- Shelf for the wire feeder behind a welding robot's elbow.
- Datum: the elbow's vertical bolting face, level with the elbow axis, on the robot's mid-plane; x outward, y towards the lower arm, z up.
- Feeder: about 7 kg, centred at x 160. It stands on four Ø22 spacers whose feet are at z 100, with M8 bolts at x 52 and 288, y −42 and 32. It must shift 6 mm either way along x, to tighten the torch cable.
- A folded gusset, bolted to the elbow, is welded into this part: x 0 to 226, y −23 to 54, z −56 to 95.
- The lower arm's stop dogs sweep past at y 62.
- Turns over with the elbow, so the load comes from any side.
- One per robot, 400 a year.

The weight hangs out 160 mm: 7 × 9.81 × 0.16 = 11 N m at rest, and more when the arm jerks. I put the depth where that moment is greatest. The side web is 156 mm deep at the elbow and tapers to 34 mm at the far end.

Web, shelf and a 34 mm lip on the other edge are bent from one laser-cut piece of 4.76 mm S235, which welds well. The shelf is 316 mm long and 125 wide. The lip stiffens its free edge, and web and shelf give the gusset two faces to be welded to; together they make a box, open below.

The web's outer face is at y 59, 3 mm inside the dogs' path. Four slots, 9 mm wide and 21 long, give the feeder its 6 mm either way. The part starts 2 mm off the elbow, so only the gusset's wall bears there. Powder coating follows the welding.

CAD program (CadQuery, mm):

```python
"""Feeder bracket. Here x counts from the elbow's axis, so the bolting face, the brief's x 0, is at x 74; y and z are the brief's."""

import cadquery as cq

CLEARANCE = {3: 3.4, 4: 4.5, 5: 5.5, 6: 6.6, 8: 9, 10: 11}

HEAVY = 4.76
SHELF_TOP, SHELF_X, SHELF_Y, SHELF_LIP, SHELF_BEND = 100, (76, 392), (-66, 59), 66, 5
FEEDER_BOLTS = [(126, -42), (362, -42), (362, 32), (126, 32)]
BRACKET_HEEL = (110, -56)
BRACKET_SLOT = 12  # the feeder slides to take the slack out of the torch cable

bend = SHELF_BEND + HEAVY
length = SHELF_X[1] - SHELF_X[0]
width = SHELF_Y[1] - SHELF_Y[0]
height = SHELF_TOP - SHELF_LIP

inside = (
    cq.Workplane("XY", origin=(SHELF_X[0], SHELF_Y[0] + HEAVY, SHELF_LIP))
    .box(length, width - 2 * HEAVY, height - HEAVY, centered=False)
    .edges("|X and >Z")
    .fillet(SHELF_BEND)
)
shelf = (
    cq.Workplane("XY", origin=(SHELF_X[0], SHELF_Y[0], SHELF_LIP))
    .box(length, width, height, centered=False)
    .edges("|X and >Z")
    .fillet(bend)
    .cut(inside)
)

web = (
    cq.Workplane("XZ", origin=(0, SHELF_Y[1], 0))
    .polyline([
        (SHELF_X[0], BRACKET_HEEL[1]),
        BRACKET_HEEL,
        (SHELF_X[1], SHELF_LIP),
        (SHELF_X[1], SHELF_TOP - bend),
        (SHELF_X[0], SHELF_TOP - bend),
    ])
    .close()
    .extrude(HEAVY)
)

slots = (
    cq.Workplane("XY", origin=(0, 0, SHELF_TOP))
    .pushPoints(FEEDER_BOLTS)
    .slot2D(BRACKET_SLOT + CLEARANCE[8], CLEARANCE[8])
    .extrude(-HEAVY)
)

result = shelf.union(web).cut(slots)
```
